Design the litter container of a harbour-cleaning boat: about 100 litres, 40 kg wet, 20 a year. Litter drops in from a belt above.

Datum: top of the rim, middle of the container, y forward. It hangs by its rim on a bonded ring, 636 × 1074 mm outside (without its sliding wings) and 606 × 1044 mm inside, with its top face 4 mm below the datum. The ring slides on two runners, 609 mm apart in the clear. The hull bottoms lie 301 mm down, and the container must stay above them.

Loaded, the water stands about 115 mm below the rim, so the container drags through it as the boat moves ahead and must drain when lifted. Bottle caps of 28 mm must stay in. Four sling eyes bolt to the side walls at y = ±200, each with two M5 bolts, 41 and 89 mm down. Four 550 mm stiffening ribs, 8 mm thick, are bonded across the floor inside at y = -350, -140, 70 and 280, and the drains must miss them. Sun and salt water.

A large open tray at 20 a year suits thermoforming: one plug and one sheet of ASA, which stands sun and salt. The wall is 4 mm on average, and the 4 mm flange lies on the ring and matches its outline. Forming stretches the 0.68 m² of sheet within that outline to about 1.17 m², so the sheet must start at 4 × 1.17 / 0.68 = 7 mm. The sides come out thinner than the floor, which touches the plug first.

Inside, the mouth is 592 × 1030 mm. The walls lean in by 3 degrees to leave the plug, and the outside stays about 5 mm clear of each runner. At 168 mm deep the mean section gives 583 × 1021 × 168 = 100 litres, less about 2 for the fore end. I accept 98.

The floor hangs some 55 mm in the water, so the fore end rises at 30 degrees, rounded by 40 mm, and lets water pass under instead of meeting a wall. The underside is smooth, as the ribs stand inside.

Ninety-six 6 mm drains at 70 mm pitch let water out and keep caps in. Eight 5.5 mm holes take the eyes' bolts.

The part in FreeCAD (millimetres):

```python
"""Basket."""

import math

import FreeCAD as App
import Part
from FreeCAD import Vector

SIDES = (1, -1)  # starboard, port
ENDS = (1, -1)  # bow, stern
CLEAR = {3: 3.4, 4: 4.5, 5: 5.5, 6: 6.6, 8: 8.5}


def tan(a):
    return math.tan(math.radians(a))


ROOT_R, TOOL_PLATE = 3, 20  # the blend where a formed wall leaves its flange; the base of a forming tool
EYE_PITCH = 48
RIM_W = 636
RIM_L = 1074
RIM_R = 34
RIM = 22
BASKET_T = 4
BASKET_DEPTH, BASKET_DRAFT, BASKET_EDGE, BASKET_CORNER = 168, 3, 8, 22
BASKET_RAKE, RAKE_Y, RAKE_R = 30, 400, 40  # the fore end rises out of the water like a punt's bow
DRAINS, DRAIN_D, DRAIN_Y = (8, 12, 70), 6, -70  # across, along, pitch
BASKET_EYE_Y, BASKET_EYE_DROP = 200, 65  # four eyes for a sling, all clear of the runners when it is drawn


def rounded_rectangle(width, length, radius, z=0):
    arcs = [Part.makeCircle(radius, Vector(sx * (width / 2 - radius), sy * (length / 2 - radius), z), Vector(0, 0, 1), a, a + 90)
            for sx, sy, a in ((1, 1, 0), (-1, 1, 90), (-1, -1, 180), (1, -1, 270))]
    edges = []
    for arc, following in zip(arcs, arcs[1:] + arcs[:1]):
        edges += [arc, Part.makeLine(arc.Vertexes[-1].Point, following.Vertexes[0].Point)]
    return Part.Wire(edges)


def slab(plan, low, high):
    return plan.translated(Vector(0, 0, low)).extrude(Vector(0, 0, high - low))


def on_plate(body, plate, radius):
    """A formed body on its flange or on the tool's base, blended at the root."""
    whole = body.fuse(plate).removeSplitter()
    face = next(f for f in whole.Faces if len(f.Wires) > 1)
    root = next(w for w in face.Wires if not w.isSame(face.OuterWire))
    return whole.makeFillet(radius, root.Edges)


def steepness(face):
    u0, u1, v0, v1 = face.ParameterRange
    return abs(face.normalAt((u0 + u1) / 2, (v0 + v1) / 2).z)


def bilge_edges(body):
    """Where the bottom of a tub meets its sides."""
    sides = [e for f in body.Faces if steepness(f) < 0.7 for e in f.Edges]
    bottom = [f for f in body.Faces if steepness(f) > 0.7 and f.CenterOfMass.z < -BASKET_DEPTH / 2]
    return [e for f in bottom for e in f.Edges if any(e.isSame(o) for o in sides)]


def rim_plan(inward):
    return Part.Face(rounded_rectangle(RIM_W - 2 * inward, RIM_L - 2 * inward, RIM_R - inward))


def basket_body(out):
    """The room for the litter, grown by out."""
    width, length, corner = RIM_W - 2 * (RIM - out), RIM_L - 2 * (RIM - out), BASKET_CORNER + out
    depth = BASKET_DEPTH + out
    inset = depth * tan(BASKET_DRAFT)
    tub = Part.makeLoft([rounded_rectangle(width, length, corner),
                         rounded_rectangle(width - 2 * inset, length - 2 * inset, corner - inset, -depth)], True, True)

    # side profile: flat bottom, bend and rake, closed well above the rim
    bend = Vector(-RIM_W, RAKE_Y - RAKE_R * tan(BASKET_RAKE / 2), RAKE_R - BASKET_DEPTH)

    def on_bend(a):
        a = math.radians(a)
        return bend + Vector(0, math.sin(a), -math.cos(a)) * (RAKE_R + out)

    rake = math.radians(BASKET_RAKE)
    start, middle, end = on_bend(0), on_bend(BASKET_RAKE / 2), on_bend(BASKET_RAKE)
    bow = end + Vector(0, math.cos(rake), math.sin(rake)) * (RIM_L / 2)
    stern_low = Vector(-RIM_W, -RIM_L, -depth)
    stern_high = Vector(-RIM_W, -RIM_L, bow.z)
    profile = Part.Wire([
        Part.makeLine(stern_low, start),
        Part.Arc(start, middle, end).toShape(),
        Part.makeLine(end, bow),
        Part.makeLine(bow, stern_high),
        Part.makeLine(stern_high, stern_low),
    ])
    body = tub.common(Part.Face(profile).extrude(Vector(2 * RIM_W, 0, 0))).removeSplitter()
    return body.makeFillet(BASKET_EDGE + out, bilge_edges(body))


DRAIN_HOLES = [((i - (DRAINS[0] - 1) / 2) * DRAINS[2], DRAIN_Y + (j - (DRAINS[1] - 1) / 2) * DRAINS[2]) for i in range(DRAINS[0]) for j in range(DRAINS[1])]
BASKET_EYES = [App.Placement(Vector(0, 0, 0), App.Rotation(Vector(0, 0, 1), 90 - 90 * s))
               * App.Placement(Vector(RIM_W / 2 - RIM + BASKET_T - BASKET_EYE_DROP * tan(BASKET_DRAFT), end * BASKET_EYE_Y, -BASKET_EYE_DROP),
                               App.Rotation(Vector(0, 1, 0), 90 + BASKET_DRAFT))
               for s in SIDES for end in ENDS]
BASKET_EYE_BOLTS = [eye * App.Placement(Vector(k * EYE_PITCH / 2, 0, 0), App.Rotation()) for eye in BASKET_EYES for k in ENDS]


def basket_plug(margin=20):
    return on_plate(basket_body(0), slab(rim_plan(-margin), 0, TOOL_PLATE), ROOT_R + BASKET_T)


basket = on_plate(basket_body(BASKET_T), slab(rim_plan(0), -BASKET_T, 0), ROOT_R)
basket = basket.cut(basket_plug())
drains = [Part.makeCylinder(DRAIN_D / 2, 3 * BASKET_T, Vector(x, y, -BASKET_DEPTH - 1.5 * BASKET_T)) for x, y in DRAIN_HOLES]
bolt = Part.makeCylinder(CLEAR[5] / 2, 3 * BASKET_T, Vector(0, 0, -1.5 * BASKET_T))
bolts = [bolt.transformed(place.toMatrix()) for place in BASKET_EYE_BOLTS]
basket = basket.cut(drains + bolts).removeSplitter()

result = basket
Part.show(result)
```
